Design the lower half of an Oldham coupling that turns a spindle. It has a second job: it must clamp the inner ring of the spindle's upper bearing. Datum z = 0 is that ring's top face, with the axis vertical.

The ring is 8 mm in bore and 12.5 mm outside. It lies 2 mm below the top of the housing, which doesn't turn. The spindle's end is 7.96 mm in diameter and stops at z = 30. It has a flat 3.3 mm from the axis over its last 25 mm and an M4 thread 6.5 mm deep in the end. The coupling disc is acetal, 22 mm across, and lies at z = 35. Its slot is 6 mm wide and 3.4 mm deep and runs the way the spindle's flat faces, with an 8 mm hole through the middle.

Torque is up to 2 N m, reversing. It must come off again for bearing changes. Make 20 a year.

Clamping the ring and driving the disc fix the two ends. A nose 11.5 mm in diameter and 3 mm long reaches the inner ring without touching the outer one, and holds the 22 mm body 1 mm clear of the housing.

The 8 mm bore is reamed 0.5 mm past the spindle's end, so an M4 screw through the top pulls the nose onto the ring and not onto the spindle. Three M4 set screws on the flat carry the reversing torque.

The tenon is 5.98 mm wide and 3.2 mm high, a close fit in the slot that doesn't bottom. The M4 head sits in a 7.6 mm gap in its middle and reaches up into the disc's hole. At 2 N m this tenon puts about 6 MPa on the acetal on average. It is turned from 6061-T6 with nose and bore in one chucking, so they run true, then milled and anodised.

The model, in FreeCAD:

```python
"""Coupling sleeve. Its nose stands on the upper bearing's inner ring, and a screw in the spindle's end draws it down; the tenon lies along x.
Here z = 0 is the underside of the 22 mm body, 3 mm above the ring's top face."""

import math
import FreeCAD as App
import Part
from FreeCAD import Vector

CLEAR = {2.5: 2.9, 3: 3.4, 4: 4.5}
HEAD_BORE = {3: (6.2, 3.5), 4: (7.6, 4.5)}  # counterbores for ISO 4762 heads: diameter, depth
DRILL_POINT = 140
LEAD_IN = 0.5
REAM_STOCK = 0.2
LOWER_Z = 54
LOWER_T = 8
SHAFT_D = 8
SLEEVE_D, SLEEVE_Z, SLEEVE_L = 22, 98, 32
SET_SCREW_Z = (5, 15, 25)
SLEEVE_NOSE_D, SLEEVE_REAM_TO, SLEEVE_DRILL_TO = 11.5, 27.5, 28
TENON_W = 5.98
TENON_H = 3.2
HOUSING_Z = LOWER_Z + LOWER_T
TOP_W = 7
TOP_BEARING = 26
SLEEVE_NOSE_L = SLEEVE_Z - HOUSING_Z - TOP_BEARING - TOP_W
X = Vector(1, 0, 0)
Z = Vector(0, 0, 1)


def point_length(d):
    return d / 2 / math.tan(math.radians(DRILL_POINT / 2))


def bore(s, d, depth, at, out):
    return s.cut(Part.makeCylinder(d / 2, depth, at, out * -1))


def blind_hole(s, d, depth, at, out):
    """A drilled hole with its point, from a face at the given place, with out pointing out of it."""
    tip = Part.makeCone(d / 2, 0, point_length(d), at - out * depth, out * -1)
    return s.cut(Part.makeCylinder(d / 2, depth, at, out * -1).fuse(tip))


def dowel_hole(s, d, reamed, drilled, at, out):
    s = blind_hole(s, round(d) - REAM_STOCK, drilled, at, out)
    return bore(s, d, reamed, at, out)


def screw_hole(s, size, through, at, out, depth=None):
    s = bore(s, CLEAR[size], through, at, out)
    return bore(s, HEAD_BORE[size][0], depth or HEAD_BORE[size][1], at, out)


def sink(s, d, depth, at, out):
    """A 90 degree countersink or lead-in, d across at the face."""
    return s.cut(Part.makeCone(d / 2, d / 2 - depth, depth, at, out * -1))


def tenon(s, d, z):
    """An Oldham tenon right across a round end, along x."""
    for y in (TENON_W / 2, -TENON_W / 2 - d):
        s = s.cut(Part.makeBox(d + 2, d, TENON_H + 1, Vector(-d / 2 - 1, y, z)))
    return s


sleeve = Part.makeCylinder(SLEEVE_D / 2, SLEEVE_L + TENON_H)
sleeve = sleeve.makeChamfer(LEAD_IN, [e for e in sleeve.Edges if e.BoundBox.ZMax < LEAD_IN])
sleeve = tenon(sleeve, SLEEVE_D, SLEEVE_L)
nose_end = Vector(0, 0, -SLEEVE_NOSE_L)
sleeve = sleeve.fuse(Part.makeCylinder(SLEEVE_NOSE_D / 2, SLEEVE_NOSE_L, nose_end))

sleeve = dowel_hole(sleeve, SHAFT_D, SLEEVE_NOSE_L + SLEEVE_REAM_TO, SLEEVE_NOSE_L + SLEEVE_DRILL_TO, nose_end, Z * -1)
sleeve = sink(sleeve, SHAFT_D + 2 * LEAD_IN, LEAD_IN, nose_end, Z * -1)
sleeve = screw_hole(sleeve, 4, SLEEVE_L, Vector(0, 0, SLEEVE_L + TENON_H), Z, TENON_H)
for z in SET_SCREW_Z:
    # start 1 mm outside the round face
    sleeve = bore(sleeve, 4, SLEEVE_D / 2 + 1, Vector(SLEEVE_D / 2 + 1, 0, z), X)

result = sleeve.removeSplitter()
Part.show(result)
```
